Inside a surgical tool, thin rods bend a short flexible section to and fro. Between its fixed plate and its moving end ring they would bow outward when pushed, so something must hold them together midway.

- All rods lie on a 12 mm radius: four drive rods of 1 mm at 0, 90, 180 and 270°, and up to six rods of 0.6 mm at 15° and every 60° on.
- The part floats between coil springs, 2.6 mm outside and 2.1 mm inside, strung on the drive rods. They press with up to 2 N. The gap on either side is 11 mm at rest.
- The rods slide through as the section bends, by up to 21°.
- A 5 mm shaft runs through the middle; a similar section begins at 18.4 mm radius.
- Steam at 134 °C. Make 80 a year.

The rods need holding only sideways, so a thin drilled ring is enough. It is turned from stainless 304, which stands the steam.

The ring is 3.2 mm wide, from 10.4 to 13.6 mm radius. That gives the 2.6 mm springs a full seat with 0.3 mm to spare on each side when they are centred, and leaves about 1 mm of metal beside the largest holes. On its 1 mm rod a spring can shift 0.55 mm and then overhangs an edge by 0.25 mm; most of its coil still bears on the ring, and the rod keeps it there. The next section stays 4.8 mm away, which leaves room to tilt. The ring is 2 mm thick.

Holes of 1.1 mm for the drive rods and 0.7 mm for the thin ones give 0.1 mm of play: the rods slide and the ring can tilt a little on them, but they can't bow far. The closest holes are 15° apart, 3.1 mm between centres. Nothing is fastened; the springs keep the ring midway.

The model, in build123d:

```python
"""Inner spacer ring."""

import math
from build123d import *

Z = Vector(0, 0, 1)
CUT = Mode.SUBTRACT


def polar(radius, angle, z=0):
    return Vector(radius * math.cos(math.radians(angle)), radius * math.sin(math.radians(angle)), z)


def around(radius, count, z=0, start=0):
    return [polar(radius, start + k * 360 / count, z) for k in range(count)]


DRIVE_TUBE = (1.5, 1.1)
ROD_ANGLES = [half + a for half in (0, 180) for a in (15, 35, 55, 75, 96, 115.5, 135, 154.5, 174)]  # every third, from the first on, runs through this ring, at least 15 degrees from the drive rods
SEGMENTS = {"first": dict(hinges=4, pitch=12, bend=90, rear_r=12), "second": dict(hinges=6, pitch=10.5, bend=120, rear_r=20)}
GUIDE_BORE = 0.7
REAR_RING_W = 3.2
SPACER_T = 2
INSTRUMENT_D = 8


def outline(points, plane=Plane.XY):
    """A closed sketch through (x, y) or (x, y, corner radius)."""
    with BuildSketch() as sketch:
        with BuildLine():
            Polyline(*(p[:2] for p in points), close=True)
        make_face()
        for p in points:
            if len(p) > 2:
                fillet(sketch.vertices().sort_by_distance((*p[:2], 0))[0], p[2])
    return plane * sketch.sketch


def rounded(x0, x1, y0, y1, r=0):
    return [(*p, r) if r else p for p in ((x0, y0), (x1, y0), (x1, y1), (x0, y1))]


def turned(points, mode=Mode.ADD):
    """An outline in r, z, revolved about z."""
    revolve(outline(points, Plane.XZ), Axis.Z, mode=mode)


def boss(points, way, d, length, mode=Mode.ADD):
    with Locations(*(Plane(Vector(p), z_dir=way) for p in points)):
        Cylinder(d / 2, length, align=(Align.CENTER, Align.CENTER, Align.MIN), mode=mode)


def drilled(points, way, d, depth):
    boss(points, way, d, depth, CUT)


def rod_angles(segment, d=INSTRUMENT_D):
    """Six and twelve rods in an instrument, four and four in the endoscope."""
    angles = [a for k, a in enumerate(ROD_ANGLES) if (k % 3 == 0) == (segment == "first")]
    return angles if d == INSTRUMENT_D else [angles[n] for n in ((0, 1, 3, 4) if segment == "first" else (0, 3, 6, 9))]


segment = "first"
thickness = SPACER_T
rod_hole = GUIDE_BORE
drive_hole = DRIVE_TUBE[1]

r, z = SEGMENTS[segment]["rear_r"], -thickness / 2
with BuildPart() as ring:
    turned(rounded(r - REAR_RING_W / 2, r + REAR_RING_W / 2, z, -z))
    drilled([polar(r, a, z) for a in rod_angles(segment)], Z, rod_hole, thickness)
    drilled(around(r, 4, z), Z, drive_hole, thickness)

result = ring.part
```
